In a pipetting channel, a 2 mm ground piston slides through a greased O-ring. When the piston reverses, it drags the ring along its groove and spoils the dose. A small spring will hold the ring down. I need the piece that goes between them.

Sizes, from the floor of the gland:

- The gland bore is 4.6 mm and 7.7 mm deep, closed by a plate.
- The squeezed O-ring fills the first 1.7 mm.
- The spring is 4.4 mm outside, of 0.45 mm wire, and 4.5 mm long when fitted under the plate. It pushes with about 5 N.
- The piston moves up to 22 mm and must not be scratched or gripped.

It works dry or in a trace of grease, at 15 to 30 °C. 2,700 a year.

The spring alone would press its wire end into the rubber at one side. A flat ring spreads the push around the O-ring.

PTFE suits it: it slides on the ground piston without scratching, and grease does not harm it. The ring is cut from tube, so its only machined faces are the two ends.

The outside is 4.4 mm, which leaves 0.1 mm all round in the gland, so it can follow the O-ring without jamming. The bore is 2.4 mm, 0.2 mm clear of the piston all round. Even pushed fully to one side, the ring still misses the piston by 0.1 mm. The 1 mm wall supports the whole width of the spring's wire.

The height is what remains: 7.7 − 1.7 − 4.5 = 1.5 mm. On the ring's face of 10.7 mm², 5 N makes 0.5 MPa, low for PTFE at room temperature.

The part in build123d (millimetres):

```python
"""Small follower: the ring between O-ring and spring. z = 0 is its underside, 1.7 mm above the floor of the gland."""

from build123d import *

FOLLOWER_H = 1.5
SMALL, LARGE = 2, 4
FOLLOWER_D = {SMALL: 4.4, LARGE: 6.4}
FOLLOWER_WALL = 1


def turned(*points):
    """A solid of revolution about z from its outline (radius, z)."""
    with BuildPart() as solid:
        with BuildSketch(Plane.XZ):
            Polygon(*points, align=None)
        revolve(axis=Axis.Z)
    return solid.part


piston = SMALL
bore_d = FOLLOWER_D[piston] - 2 * FOLLOWER_WALL
outer = FOLLOWER_D[piston]
length = FOLLOWER_H

result = turned((bore_d / 2, 0), (outer / 2, 0), (outer / 2, length), (bore_d / 2, length))
```
